At each end of a glass vacuum capacitor, a hollow stem joins the bulb to an inner glass pinch that holds the conductors; 10,000 stems are needed a year. Taking the outer face of the bulb's end as datum, the bulb offers a 32 mm hole in borosilicate glass 1.5 mm thick, and the pinch presents a 25 mm round rim, 22 mm inside, at 25 mm inward. Three 2.6 mm leads on a 15 mm circle and, at one end, a central 6 mm tube run through the stem in air, vacuum surrounds it, the outside air pushes stem and pinch inward with about 80 N, and the joined glass is baked at 400 °C.

Both joints are fused, so the stem is borosilicate 3.3 like the bulb, with the same 1.5 mm thickness as the edges it meets. Equal sections heat and cool together at the seams.

It starts as 25 mm tube. One end is gathered in the flame to keep its wall, then flared in a single pass on the lathe to a flat 32 mm rim that stands in the bulb's hole. The piece is annealed.

The turn from tube to rim has a 3 mm radius on the vacuum side and 4.5 mm on the air side. It is where the 80 N bends the glass, so a sharp corner would be the wrong shape there. The 22 mm bore leaves 2.2 mm outside the leads. Strength at the flare is still to be confirmed by a pressure test.

The model, in build123d:

```python
"""Stem flare. As fused: its rim stands in the bulb's mouth, which is worked down on it."""

from build123d import *

GLASS_T = 1.5
MOUTH_D = 32
STEM_D, STEM_H = 25, 25
FLARE_R = 3
FLARE_LINE = [(MOUTH_D / 2, GLASS_T), (STEM_D / 2, GLASS_T, FLARE_R), (STEM_D / 2, STEM_H)]


def contour(corners):
    return FilletPolyline([c[:2] for c in corners], radius=[c[2] if len(c) > 2 else 0 for c in corners[1:-1]])


def profile(corners, wall=0):
    """Sketch for a revolve: a wall on the left of the corners, or all that they enclose."""
    with BuildSketch(Plane.XZ, mode=Mode.PRIVATE) as sketch:
        with BuildLine():
            contour(corners)
            if wall:
                offset(amount=wall, side=Side.LEFT)
            else:
                Line(corners[-1], corners[0])
        make_face()
    return sketch.sketch


with BuildPart() as flare:
    revolve(profile(FLARE_LINE, GLASS_T))

result = flare.part
```
